An angle sensor reads a small magnet that turns with a drive's output, and this part holds that magnet on the end of a thin rod. The rod is 4 mm in diameter with an M4 thread and ends 0.5 mm below the magnet's underside. The magnet is 6 mm across and 2.5 mm thick, magnetised across its diameter, and the sensor sits 1 mm above its top. Everything happens inside a recess in the motor's shaft, 16 mm across and 10 mm deep from the magnet's top, which spins round the part at up to 4,500 rpm. Two drives per robot make 80 parts a year.

The holder must not bend the magnet's field, so it is brass, which also turns and taps easily. It is finished and parted from bar in one go.

A 6.05 mm seat, 2.5 mm deep, takes the bonded magnet flush with the rim, so nothing stands up into the 1 mm gap below the sensor. Below it an M4 thread runs 6 mm down to the end, long enough to hold on the rod with thread locker.

The outside is 9 mm, which leaves about 1.5 mm of wall round the magnet and 3.5 mm to the spinning recess. At 8.5 mm overall length, the cup stays 1.5 mm above the recess's floor.

The part in CadQuery (millimetres):

```python
"""Magnet cup."""

import cadquery as cq

AXIS_MAGNET_SEAT = 6.05
MAGNET_H = 2.5
ENCODER_ROD_D = 4
CUP_D = 9
CUP_L = 8.5

result = (
    cq.Workplane("XY", origin=(0, 0, MAGNET_H - CUP_L))
    .circle(CUP_D / 2)
    .circle(ENCODER_ROD_D / 2)
    .extrude(CUP_L)
    .cut(cq.Workplane("XY").circle(AXIS_MAGNET_SEAT / 2).extrude(MAGNET_H))
)
```
